Each machine stands on four of these struts, 1,200 a year, which join the skids of a spraying drone to its hub and lean inwards by 19°. From the foot: the bottom 26 mm stand in a 22.2 mm bore with an M3 bolt across the machine at 16 mm; a crossbar joint of the same bore is bolted fore and aft at 73 mm; a tank clamp of 22.05 mm bore grips just below 310 mm. The top enters a socket, also 22.2 mm, whose mouth is at 512 mm and floor at 554.3 mm, with a fore-and-aft M3 bolt at 532 mm. A hard landing pushes up with 325 N at the skid's axis, 17 mm below the foot. One leg in four houses a compass in a round carrier of 18.4 mm, so nothing magnetic may be used. Mud and chemicals are usual.

With 22.2 mm bores at both ends, the strut is a 22 mm tube. The compass carrier needs more than 18.4 mm inside, so the wall must be under 1.8 mm. I take 1.5 mm, which gives a 19 mm bore.

The strength check assumes the worst, that the crossbar helps not at all. The upper socket's mouth is then about 172 mm inboard of the push: 325 × 0.172 = 56 N m. On a section modulus of 464 mm³ that is 121 MPa, half the proof stress of 6061-T6. Aluminium also leaves the compass undisturbed.

It is drawn tube, sawn to 554 mm, 0.3 mm short of the socket's floor so that the bolt holes can line up. Three 3.2 mm holes go through both walls. The two upper ones run fore and aft, so they lie on the neutral axis when the leg bends sideways. The lowest is turned by 90°, where there is hardly any such bending. Anodising keeps off the chemicals.

The model, in build123d:

```python
"""Leg, lying along x with its foot at x = 0; z runs across the machine, y fore and aft."""

import math
from build123d import *

ARM_Z = 610
PLATE_T = 3
DECK_GAP = 50
LOWER_Z = ARM_Z - DECK_GAP / 2 - PLATE_T
LEG_D, LEG_WALL = 22, 1.5
LEG_LEAN = 19
SLEEVE_D = 42
SKID_Z = SLEEVE_D / 2
COS = math.cos(math.radians(LEG_LEAN))
LEG_SPAN = (LOWER_Z - SKID_Z) / COS
TEE_BRANCH_FLOOR = 17
TEE_BRANCH_BOLT = 33
BAR_TEE_BOLT = -17
BOLT_HOLE = 3.2
BAR_S = 107
SOCKET_L = 64
SOCKET_DEEP = 42
SOCKET_BOLT = 20
LEG_L = round(LEG_SPAN - SOCKET_L + SOCKET_DEEP - TEE_BRANCH_FLOOR - 0.3)
UP = (Align.CENTER, Align.CENTER, Align.MIN)
CUT = Mode.SUBTRACT
SOCKET_BOLT_S = LEG_SPAN - SOCKET_L + SOCKET_BOLT
LEG_HOLES = [(s - TEE_BRANCH_FLOOR, BOLT_HOLE, turn) for s, turn in ((TEE_BRANCH_BOLT, 0), (BAR_S + BAR_TEE_BOLT, 90), (SOCKET_BOLT_S, 90))]
d = LEG_D
wall = LEG_WALL
length = LEG_L
holes = ()
through = LEG_HOLES

with BuildPart() as part:
    with BuildSketch(Plane.YZ):
        Circle(d / 2)
        Circle(d / 2 - wall, mode=CUT)
    extrude(amount=length)
    for x, size in holes:
        with Locations((x, 0, 0)):
            Cylinder(size / 2, d, align=UP, mode=CUT)
    for x, size, turn in through:
        with Locations(Pos(x, 0, 0) * Rot(turn, 0, 0)):
            Hole(size / 2)

result = part.part
```
